The cylinder that turns a pane swings on the end of a frame rail. Its mounting plate needs a hinge piece that reaches into the rail's open end.

Datum: the hinge pin's axis, upright, at the rail's mid-height. The pin is 20 mm thick and runs in two bought bushes, one from above and one from below: 23 mm outside, 15 mm long, with a flange of 30 × 1.5 mm. The rail is 60 mm square outside and 52 mm inside, and ends 24 mm behind the pin. The plate's face is 32 mm behind the pin. In use the plate swings 6° one way and 13° the other, and nothing may touch the rail.

The cylinder pushes or pulls up to 4 kN along a line 94.5 mm above the datum's mid-height. 300 a year, painted after joining.

It is a short, stiff block with one hole, so I saw it from S355 flat bar: 35 mm wide, 48 mm high and 50 mm long.

The height leaves 0.5 mm of play above and below once the bush flanges are in. At 13° of swing, the width still clears the rail's inside by more than 2 mm. Round the 23 mm bore, 6 mm remain at the sides and 6.5 mm at the nose.

The weld decides the rear end. At full swing the rail's inner edge comes within 3 mm of the plate, and a 6 mm fillet there would already touch it. So the rear edges are bevelled by 8 mm and the block is butt-welded, with the metal inside its own outline.

The high cylinder bends this joint by 4 kN × 94.5 mm = 380 N m. The 8 mm deep ring of weld has 11.3 cm³, which gives 34 MPa.

CAD program (build123d, mm):

```python
"""Bracket tongue."""

from math import acos, atan2, cos, dist, pi, sin
from build123d import *

PIVOT_BUSH_D = 23
TONGUE_W = 35
TONGUE_H = 48
TONGUE_NOSE = 18
TONGUE_BEVEL = 8
BRACKET_GAP = 32


def block(x0, x1, y0, y1, z0, z1, r=0, mode=Mode.ADD):
    pad(rectangle(x0, x1, y0, y1, r), z0, z1, mode=mode)


def pad(face, z0, z1, plane=Plane.XY, mode=Mode.ADD, taper=0):
    extrude(plane.offset(z0) * face, z1 - z0, dir=plane.z_dir, taper=taper, mode=mode)


def belt(circles):
    """The outline drawn anticlockwise round circles (x, y, r); a negative r is a hollow, 0 a corner."""
    normals = [atan2(b[1] - a[1], b[0] - a[0]) - acos(round((a[2] - b[2]) / dist(a[:2], b[:2]), 12)) for a, b in zip(circles, [*circles[1:], circles[0]])]
    rim = lambda c, angle: (c[0] + c[2] * cos(angle), c[1] + c[2] * sin(angle))
    with BuildSketch(mode=Mode.PRIVATE) as sketch:
        with BuildLine():
            for k, c in enumerate(circles):
                come, go = normals[k - 1], normals[k]
                if c[2]:
                    swept = (go - come) % (2 * pi) - 2 * pi * (c[2] < 0)
                    ThreePointArc(rim(c, come), rim(c, come + swept / 2), rim(c, go))
                if dist(rim(c, go), end := rim(circles[(k + 1) % len(circles)], go)) > 1e-6:
                    Line(rim(c, go), end)
        make_face()
    return sketch.face()


def rectangle(x0, x1, y0, y1, r=0):
    return belt([(x1 - r, y0 + r, r), (x1 - r, y1 - r, r), (x0 + r, y1 - r, r), (x0 + r, y0 + r, r)])


with BuildPart() as tongue:
    block(-BRACKET_GAP, TONGUE_NOSE, -TONGUE_W / 2, TONGUE_W / 2, -TONGUE_H / 2, TONGUE_H / 2)
    chamfer(tongue.faces().sort_by(Axis.X)[0].edges(), TONGUE_BEVEL)
    Hole(PIVOT_BUSH_D / 2)

result = tongue.part
```
